A lifting cylinder hangs from a fork at the tip of a jib. This piece is the fork's base and lets it be unbolted. The datum is the centre of the pad that it bolts to.

- Pad: 116 mm wide, 110 mm high, 15 mm thick, with four M12 threads at ±43 mm across and ±35 mm up
- Fork: two cheeks, 12 mm thick, 28 mm apart and 95 mm high at the root, welded on centrally
- Pivot: 100 mm out from the pad's face and 25 mm below the datum
- Load at the pivot: 4.3 kN down, with up to 300 N·m of twist about the vertical
- The bolts' 18 mm hexagons must stay reachable beside the cheeks
- 120 a year, painted, indoors

Load and twist together pull hardest on an upper corner bolt. The weight gives 430 N·m × 90 / (2 × (90² + 20²)) = 2.3 kN, taken about the lower edge. The twist adds about 1.4 kN, so 3.7 kN in all.

That bolt stands 17 mm from the cheek's face. In 12 mm plate, with a strip 40 mm wide at work, the bending stress is 3,700 × 17 / 960 = 66 MPa, well within S355.

The plate matches the pad at 116 × 110 mm, with 4 mm corners. Four 13.5 mm holes leave play for a fork that has moved in welding. There are no threads or machined faces, so the laser finishes the piece in one cut. The 17 mm beside each cheek leaves room for the bolt's hexagon.

CAD program (CadQuery, mm):

```python
"""Bracket plate, drawn lying flat: x runs across the pad, y up it, and z out toward the fork. The origin is the centre of the face that meets the pad."""

import cadquery as cq

CLEAR = {4: 4.5, 5: 5.5, 6: 6.6, 8: 9, 10: 11, 12: 13.5, 16: 17.5, 20: 22}
PAD_W = 116
PAD_H = 110
BRACKET_T = 12
BRACKET_BOLTS = [(y, z) for y in (-43, 43) for z in (-35, 35)]

length = PAD_W
width = PAD_H
thickness = BRACKET_T
hole = CLEAR[12]
places = BRACKET_BOLTS

plate = (
    cq.Workplane("XY")
    .rect(length, width)
    .extrude(thickness)
    .edges("|Z")
    .fillet(4)
    .faces(">Z")
    .workplane(origin=(0, 0, thickness))
    .pushPoints(places)
    .hole(hole)
)

result = plate
```
